Six M8 cap screws hold a small aircraft engine's rubber mounts and safety stops to a 12 mm plywood firewall with a 0.5 mm steel face behind it, and their 13 mm heads must not sink into the wood. Each screw passes a 9 mm hole and pulls with up to 550 N in an 8 g landing, on top of its tightening; the nearest two screws stand 35 mm apart. At the mounts the screws are 25 mm long and the thread behind the firewall is only 8 mm deep, so whatever goes under the head also sets how far they reach. The yearly need is 240.

Under a bare head the wood would carry the load on a ring from 9 to 13 mm, only 69 mm². A 24 mm disc with a 9 mm hole gives 389 mm², so 550 N presses with 1.4 MPa instead of 8. It also stays clear of its neighbour 35 mm away.

Tightening can press far harder than the landing. The usual 25 N m for an M8 screw gives about 16 kN, or 40 MPa under the disc, and would crush the wood. So these screws get only 2 N m, with threadlocker: about 1.25 kN, and at most 1.8 kN with the 550 N on top. That is 4.6 MPa, which hardwood plywood bears.

The thickness follows from the screw. 25 mm less 12.5 mm of firewall less 6 mm of disc leaves 6.5 mm in a thread 8 mm deep. Plywood sold as 12 mm may measure 11.5, and the screw may be 0.4 mm too long, which makes it 7.4 mm at the most, still 0.6 mm short of the bottom. A 5 mm disc would leave only 0.5 mm there before those 0.9 mm are taken off, so the screw could bottom before it clamps. A standard thin washer would let the screw bottom before it clamps.

At 6 mm the disc is also stiff enough to spread the load to its rim. I laser-cut it from 6061-T6 plate, which is light and needs only a round outline and a hole.

The model, in CadQuery:

```python
"""Spreader."""

import cadquery as cq

SPREADER_D, SPREADER_T = 24, 6  # under the screws of the mounts and stops, on the plywood; if thinner, the mounts' screws could bottom
CLEAR = {3: 3.4, 4: 4.5, 5: 5.5, 6: 6.6, 8: 9}  # ISO 273 medium


def tube(d, wall, length):
    return cq.Workplane("XY").circle(d / 2).circle(d / 2 - wall).extrude(length)


def make_spreader():
    return tube(SPREADER_D, (SPREADER_D - CLEAR[8]) / 2, SPREADER_T)


result = make_spreader()
```
